Inside an overhead hoist, an arm keeps the gearbox from turning with its shaft. The arm ends in a rubber bush, and your part holds that bush to the frame.

Datum is the bush's axis, which runs across the frame. The frame's backbone is a steel tube 80 mm wide with 8 mm corner radii; its flat underside lies 58 mm above the axis. The bush has an inner steel sleeve, 18 mm outside and 35 long, clamped endwise by an M12 screw against your part at a plane 32 mm from the tube's centreline. The arm pushes vertically with up to 1.85 kN, 21 mm out from that plane, and the push changes at every start and stop.

A second piece, turned to the other side, carries a 5 kg cable reel on an M12 screw. Make 200 a year.

The push acts to one side of the part, so it bends the plate as well as pulling it. From the arm to the middle of a 12 mm plate is 27 mm: 1,850 N × 27 mm = 50 N m. At the hole the plate is 65 mm wide less 12 for the hole, which gives 39 MPa, low enough for a load that changes with every lift.

The 12 mm also give the M12 screw a full diameter of thread, so no nut is needed behind.

I cut it from S235 by laser, tap it and weld it under the tube. The outline widens from 50 mm at the bottom to 100 mm at the tube, which lengthens the weld where it carries the bending. The outer face stands where the tube's corner radius begins, so the whole edge meets flat steel. The lower corners are rounded to 15.

The model, in FreeCAD:

```python
"""Frame lug."""

import FreeCAD as App
import Part
from FreeCAD import Vector

BAR_H = 50
BAR_TOP = 113
LUG_Z = 5
LUG_T = 12
LUG_W = 50


def make_frame_lug():
    top = BAR_TOP - BAR_H - LUG_Z
    outline = Part.makePolygon([
        Vector(LUG_W / 2, -LUG_W / 2, 0),
        Vector(LUG_W, top, 0),
        Vector(-LUG_W, top, 0),
        Vector(-LUG_W / 2, -LUG_W / 2, 0),
        Vector(LUG_W / 2, -LUG_W / 2, 0),
    ])
    lug = Part.Face(outline).extrude(Vector(0, 0, LUG_T))
    # upright edges at the narrow end
    corners = [
        e for e in lug.Edges
        if abs(e.CenterOfMass.z - LUG_T / 2) < 1e-6 and e.CenterOfMass.y < 0
    ]
    lug = lug.makeFillet(15, corners)
    return lug.cut(Part.makeCylinder(12 / 2, LUG_T + 2, Vector(0, 0, -1)))


result = make_frame_lug()
Part.show(result)
```
